When a sprayer's tank is filled by hose or can, this piece keeps lumps over 2 mm out while passing at least 50 litres a minute. It drops into a round mouth 134 mm across and rests on the flat rim, under a screw cap whose sealing ring starts at 146 mm diameter and whose inner face closes to 4.2 mm above the rim; the tank is clear for 180 mm below. Users lift it out by hand to rinse off pesticide and fertiliser residue, and 10,000 are wanted each year.

Lifting out and rinsing suggest a plain one-piece basket. Polypropylene stands up to the chemicals, and a tapered basket drops straight out of an injection mould.

The basket is 133 mm across at the top, which leaves at least 0.5 mm all round in the mouth, and reaches 70 mm below the rim. Its flange is 143 mm across and 1.6 mm thick, so it rests on the rim inside the cap's sealing ring and clear of the cap.

All the openings are in the floor: 36 radial slots, 30 mm long and 1.5 mm wide. They point along the mould's opening direction, so no slides are needed, and the solid wall holds a head of liquid above them. They open 36 × 45 = 1,620 mm². With the basket full, 70 mm of head drives about 0.6 × 1.17 m/s through them, or 68 litres a minute, as long as the tank's air gets out freely.

A flange flat on the rim would trap that air: the caps' vents only let air in and liquid covers the slots, so 50 litres a minute wouldn't be assured. The flange therefore stands on six pads, 10 mm wide and 1 mm high. Air leaves through the gap round the basket, at least 210 mm², for under 10 mm of head, and the other 60 mm still drive 63 litres a minute. The flange's top is 2.6 mm above the rim, still clear of the cap, and the 1 mm gap keeps lumps out.

Flange and wall give fingers no hold: the flange is only 1 mm off the rim, and the smooth wall widens upward. So an upright fin stands on the floor's solid middle, 30 mm wide, 50 mm high and 2.5 mm thick at its foot, with 0.5° of draft on each side. The fin ends 18 mm below the rim, within reach and clear of the cap, and comes out of the same mould without slides.

The model, in FreeCAD:

```python
"""Strainer."""

import math

import FreeCAD as App
import Part
from FreeCAD import Vector

FILLER_MOUTH = 134

STRAINER_H, STRAINER_SLOTS = 70, 36
STRAINER_PADS, PAD_H = 6, 1  # they stand on the rim, at z = 0
FIN_W, FIN_T, FIN_H = 30, 2.5, 50

AXIS = Vector(0, 0, 1)


def turned(points):
    """Revolves a profile of (radius, z) about the z axis."""
    corners = [Vector(x, 0, z) for x, z in points]
    face = Part.Face(Part.makePolygon(corners + corners[:1]))
    return face.revolve(Vector(0, 0, 0), AXIS, 360)


def polar(shape, count):
    return [shape.rotated(Vector(0, 0, 0), AXIS, i * 360 / count) for i in range(count)]


def rims(shape, radius, z):
    """The circular edges of this radius at this height."""
    return [
        e for e in shape.Edges
        if isinstance(e.Curve, Part.Circle)
        and abs(e.Curve.Radius - radius) < 1e-3
        and abs(e.Curve.Center.z - z) < 1e-3
    ]


r = FILLER_MOUTH / 2 - 0.5
strainer = turned([
    (0, -STRAINER_H),
    (r - 12, -STRAINER_H),
    (r, PAD_H),
    (r + 5, PAD_H),
    (r + 5, PAD_H + 1.6),
    (r - 1.3, PAD_H + 1.6),
    (r - 13.3, 1.6 - STRAINER_H),
    (0, 1.6 - STRAINER_H),
])
strainer = strainer.makeFillet(4, rims(strainer, r - 12, -STRAINER_H))
strainer = strainer.makeFillet(2.4, rims(strainer, r - 13.3, 1.6 - STRAINER_H))

slot = Part.makeBox(30, 1.5, 1.6, Vector(36 - 15, -0.75, -STRAINER_H))
strainer = strainer.cut(polar(slot, STRAINER_SLOTS))

# the tank's air leaves between these pads
pad = Part.makeBox(5, 10, PAD_H + 0.5, Vector(r + 2 - 2.5, -5, 0))  # they reach into the flange

# a fin to lift it by
inset = FIN_H * math.tan(math.radians(0.5))
x, y = FIN_W / 2, FIN_T / 2
fin = Part.makeWedge(-x, 0, -y, inset - y, inset - x, x, FIN_H, y, y - inset, x - inset)
fin.rotate(Vector(0, 0, 0), Vector(1, 0, 0), 90)  # the wedge tapers along y
fin.translate(Vector(0, 0, 1.6 - STRAINER_H))

result = strainer.multiFuse(polar(pad, STRAINER_PADS) + [fin]).removeSplitter()
Part.show(result)
```
